Please draw the body-side half of a toy robot's left forearm. The datum is the elbow axis; distances run down the forearm, and the other half meets yours in the middle plane. The shared rim is 33 mm wide at the wrist, 61 down, and 43.5 mm at 34 down.

The upper arm ends in a knuckle 24.6 mm round and 11 thick, with an 8.6 mm bore on your side. From that side a lug stands out 4.2 mm. It is 8 wide and lies 4.9 to 9.5 mm from the axis, on the side away from the shoulder. The forearm bends forward from straight, and the elbow must stop at 0 and 80°.

The hand has a 12 mm peg with an 18.4 mm flange at 57.4 down, a 2 mm friction ring at 52, and a 4 mm wide lug on the flange's rim, which reaches 11.3 mm from the peg's axis and points away from your half. It turns ±90°.

Two 2.6 mm screws enter your half, on the elbow axis and at 44 down, 8 toward the back. They bite in 5.5 mm bosses of the other half: the first boss ends in the joint plane, the second 4 mm short of it. A child pulls with 30 N at the wrist. 100,000 a year.

Elbow and wrist have to be trapped when the two halves close, so this half carries half of the wrist's journal and one cheek of the elbow's fork. It is an ABS moulding with 1.9 mm walls, formed in one pull from the joint plane.

The screw on the elbow axis also makes the pivot. Its 8.2 mm pillar turns in the knuckle's 8.6 mm bore, and no separate pin is needed. Two ribs beside it meet the lug at 0 and 80°. The pull gives 30 x 61 = 1,830 N mm, about 260 N at a radius of 7 mm. Over some 13 mm² of contact that is 20 MPa, which ABS can bear.

The wrist's bore is 12.2 mm and catches the flange behind it. The friction ring runs in a 15.4 mm seat, which squeezes its cord by 0.3 mm. Two more ribs end 2 mm short of the joint plane, where they stop the hand's lug at ±90°.

The part in CadQuery (millimetres):

```python
"""Left forearm inner."""

import math
import cadquery as cq

WALL = 1.9
DRAFT = 1.5
PIN_DRAFT = 0.6  # bosses, ribs and wells
PLAY = 0.2  # between moulded pieces that move
BOSS, WELL, SEAT = 5.5, 5.4, 2.0
ELBOW_FACE = 17.5
FOREARM = 61
ELBOW_R, ELBOW_HALF, ELBOW_RANGE = 12.5, 5.5, 80
ELBOW_LUG = 4  # half width of the stop lug
FOREARM_SCREWS = [((0, 0), 0), ((8, -44), 4)]
WRIST_D, WRIST_RING_Y, RING_CORD, RING_SQUEEZE = 12, 9, 2, 0.3  # friction ring
FORE = [(-FOREARM, -17, 16, 15, 7, 7, 8, 8), (-52, -18.5, 17, 16.5, 8, 8, 9, 9), (-48, -21, 19.5, 19, 10, 10, 11, 11), (-34, -22.5, 21, 20, 11, 11, 12, 12),
        (-19, -17, 18.5, 18, 9, 9, 9, 9), (-7, -10, 11.5, 14.5, 5, 5, 5, 5)]
RELIEF = 0.8
FOREARM_PANEL = [(-14.5, -50), (-12.5, -39), (-7, -29.5), (1.5, -24), (10, -25), (14, -34), (14, -50)]


def tan(degrees):
    return math.tan(math.radians(degrees))


def facets(y, x0, x1, high, a0, b0, a1, b1, lean=3):
    """A row: the half section at y, x0 to x1 wide, with its corners bevelled a wide and b high."""
    return y, [(x0, 0), (x0 + (high - b0) * tan(lean), high - b0), (x0 + a0, high), (x1 - a1, high), (x1 - (high - b1) * tan(lean), high - b1), (x1, 0)]


def moved_in(net, i, j, inset):
    """Point j of row i, moved so that all facets round it move inward by inset."""
    normals = [(net[a + 1][b + 1] - net[a][b]).cross(net[a + 1][b] - net[a][b + 1]).normalized()
               for a in (i - 1, i) for b in (j - 1, j) if 0 <= a < len(net) - 1 and 0 <= b < len(net[0]) - 1]
    free_y = 1.0 if 0 < i < len(net) - 1 else 0.0
    free_z = 1.0 if 0 < j < len(net[0]) - 1 else 0.0
    move = cq.Vector(0, inset * ((i == 0) - (i == len(net) - 1)), 0)
    for _ in range(12):
        pull = sum((n * (-inset - n.dot(move)) for n in normals), cq.Vector(0, 0, 0)) * (1 / len(normals))
        move = move + cq.Vector(pull.x, pull.y * free_y, pull.z * free_z)
    return net[i][j] + move


def section(corners):
    """A half section: one flowing curve that touches the lines between its corners, closed by a straight line."""
    knots = [corners[0], *((a + b) * 0.5 for a, b in zip(corners[1:-2], corners[2:-1])), corners[-1]]
    points, parameters = [], []
    for k, (a, b, c) in enumerate(zip(knots, corners[1:-1], knots[1:])):
        for t in (0, 0.03, 0.12, 0.35, 0.65, 0.88, 0.97):  # closer where the curvature steps
            points.append(a * (1 - t) ** 2 + b * (2 * t * (1 - t)) + c * t ** 2)
            parameters.append(float(k + t))
    points.append(corners[-1])
    parameters.append(float(len(knots) - 1))
    tangents = [(corners[1] - corners[0]) * 2, (corners[-1] - corners[-2]) * 2]
    curve = cq.Edge.makeSpline(points, tangents=tangents, parameters=parameters, scale=False)
    return cq.Wire.assembleEdges([curve, cq.Edge.makeLine(corners[-1], corners[0])])


def evened(net):
    """Rows at even steps, on curves that pass through the given rows and never overshoot them."""
    if len(net) == 2:
        return net
    steps = [max((b[j] - a[j]).Length for j in (0, -1)) for a, b in zip(net, net[1:])]
    rates = [[(q - p) * (1 / h) for p, q in zip(a, b)] for a, b, h in zip(net, net[1:], steps)]
    slopes = [rates[0]]
    for a, b in zip(rates, rates[1:]):
        slopes.append([cq.Vector(*(2 * u * v / (u + v) if u * v > 1e-12 else 0.0 for u, v in zip(p.toTuple(), q.toTuple()))) for p, q in zip(a, b)])
    slopes.append(rates[-1])
    out, count = [], 2 * len(net)
    for i in range(count):
        s, k = i * sum(steps) / (count - 1), 0
        while k < len(steps) - 1 and s > steps[k]:
            s, k = s - steps[k], k + 1
        t, h = s / steps[k], steps[k]
        out.append([a * ((1 + 2 * t) * (1 - t) ** 2) + p * (t * (1 - t) ** 2 * h) + b * (t * t * (3 - 2 * t)) + q * (t * t * (t - 1) * h)
                    for a, b, p, q in zip(net[k], net[k + 1], slopes[k], slopes[k + 1])])
    return out


def skin(rows, inset=0.0, creases=(), past=1.0):
    """Half a body, lofted along Y through rows and creased at the rows named. It reaches past the parting face, and its ends have draft."""
    net = [[cq.Vector(x, y, z) for x, z in points] for y, points in rows]
    net = [[moved_in(net, i, j, inset) for j in range(len(row))] for i, row in enumerate(net)]
    middle, half, level = (rows[-1][0] + rows[0][0]) / 2, (rows[-1][0] - rows[0][0]) / 2, -(past + inset / 4)

    def wire(row):
        ends = [row[a] + (row[b] - row[a]) * (level / row[b].z) for a, b in ((0, 1), (-1, -2))]
        return section([cq.Vector(p.x, p.y - (p.y - middle) / half * p.z * tan(DRAFT), p.z) for p in (ends[0], *row[1:-1], ends[1])])

    stops = [0, *(k for k, row in enumerate(rows) if row[0] in creases), len(rows) - 1]
    runs = [[wire(row) for row in evened(net[a:b + 1])] for a, b in zip(stops, stops[1:])]
    flanks = [max((f for f in cq.Solid.makeLoft(run, len(run) == 2).Faces() if len(f.Edges()) == 4), key=lambda f: f.Center().z) for run in runs]
    caps = [runs[0][0], runs[-1][-1]]
    rim = [e for f in flanks for e in f.Edges() if abs(e.positionAt(0.5).z - level) < 1e-3]
    rim += [next(e for e in w.Edges() if e.geomType() == "LINE") for w in caps]
    floor = cq.Face.makeFromWires(cq.Wire.assembleEdges(rim))
    shell = cq.Shell.makeShell([*flanks, floor, *(cq.Face.makeFromWires(w) for w in caps)])
    return cq.Workplane(obj=cq.Solid.makeSolid(shell).fix())


def turned(profile, at=(0, 0), along="Z"):
    """A profile of (radius, height) revolved about an axis through at. Along Y the axis lies in the parting face, and the seam on the far side."""
    seam, normal = {"Y": ((0, 0, -1), (1, 0, 0)), "Z": ((0.6, 0.8, 0), (0.8, -0.6, 0))}[along]
    plane = cq.Plane(origin=(*at, 0), xDir=seam, normal=normal)
    return cq.Workplane(plane).polyline(profile).close().revolve(360, (0, 0, 0), (0, 1, 0))


def post(at, d, z0, z1, draft):
    """A round post, d across at z0, that narrows toward z1 by the draft."""
    return turned([(0, z0), (d / 2, z0), (d / 2 - (z1 - z0) * tan(draft), z1), (0, z1)], at)


def pillar(at, tip=0.0):
    """The body of a screw well. It meets a boss at tip, and its skirt centres that boss."""
    r = WELL / 2 + 1.4
    return turned([(1.4, tip), (BOSS / 2 + 0.08, tip), (BOSS / 2 + 0.25, tip - 1.2), (r, tip - 1.2), (r + 80 * tan(PIN_DRAFT), tip + 80), (0, tip + 80), (0, tip + SEAT + 1), (1.4, tip + SEAT + 1)], at)


def rib(x0, x1, y0, y1, tip=0.0):
    wide, deep, grow = abs(x1 - x0), abs(y1 - y0), 2 * 60 * tan(PIN_DRAFT)
    return (
        cq.Workplane("XY", origin=((x0 + x1) / 2, (y0 + y1) / 2, tip))
        .rect(wide, deep)
        .workplane(offset=60)
        .rect(wide + grow, deep + grow)
        .loft(ruled=True)
    )


def fore_skin(inset=0.0):
    return skin([facets(*row) for row in FORE], inset, (-52, -48))


def fore_form(inset=0.0):
    """The forearm's body with the elbow's drum, which has a bevelled edge."""
    r, h, b, low = ELBOW_R - inset, ELBOW_FACE - inset, 1.2, -2.5 - inset / 4
    drum = turned([(0, low), (r + (h - b + 2.5) * tan(DRAFT), low), (r, h - b), (r - b, h), (0, h)])
    return fore_skin(inset).union(drum)


# all that lies on the other side of the parting face
beyond = cq.Workplane("XY", origin=(0, 0, -200)).box(1000, 1000, 200, centered=(True, True, False))

ring_y = WRIST_RING_Y - FOREARM
pillars = [pillar(p, -meet) for p, meet in FOREARM_SCREWS]
inside = [*pillars, rib(-25, 25, ring_y - 1.1, ring_y + 1.1)]
# stops for wrist and elbow
inside += [rib(k * 9.6, k * 20, -FOREARM, 4.8 - FOREARM, 2.05) for k in (1, -1)]
inside += [rib(k * (ELBOW_LUG + 0.05), k * 13, -8.6, -5.3, ELBOW_HALF + PLAY).rotate((0, 0, 0), (0, 0, 1), bend) for k, bend in ((-1, 0), (1, ELBOW_RANGE))]

panel = (
    cq.Workplane("XY", origin=(0, 0, 8))
    .placeSketch(cq.Sketch().polygon([*FOREARM_PANEL, FOREARM_PANEL[0]]).vertices().fillet(4))
    .extrude(22, taper=DRAFT)
    .intersect(fore_skin(-RELIEF))
)

# the half shell, with all that stands inside it
room = fore_form(WALL)
for piece in inside:
    room = room.cut(piece)
arm = fore_form().union(panel).cut(beyond).cut(room)
for piece in pillars:
    arm = arm.union(piece.intersect(beyond))

# the wrist's journal with the seat of its friction ring
wrist = turned([(0, -FOREARM - 2), (WRIST_D / 2 + 0.1, -FOREARM - 2), (WRIST_D / 2 + 0.1, 3 - FOREARM), (WRIST_D / 2 + RING_CORD - RING_SQUEEZE, 6 - FOREARM),
                (WRIST_D / 2 + RING_CORD - RING_SQUEEZE, 12 - FOREARM), (0, 12 - FOREARM)], (0, 0), "Y")

# the fork for the elbow
fork = (
    cq.Workplane("XY", origin=(0, 0, -1.5))
    .polyline([(0, 0), (-25, 0), (-25, -16), (0, -10.6)])
    .close()
    .extrude(ELBOW_HALF + 0.1 + 1.5, taper=PIN_DRAFT)
    .union(post((0, 0), 2 * ELBOW_R + 1.4, -1, ELBOW_HALF + 0.1, PIN_DRAFT))
    .cut(pillars[0])
)

arm = arm.cut(wrist).cut(fork)
for p, meet in FOREARM_SCREWS:
    arm = arm.cut(post(p, WELL, SEAT - meet, 85 - meet, -PIN_DRAFT))

result = arm.mirror("XY")
```
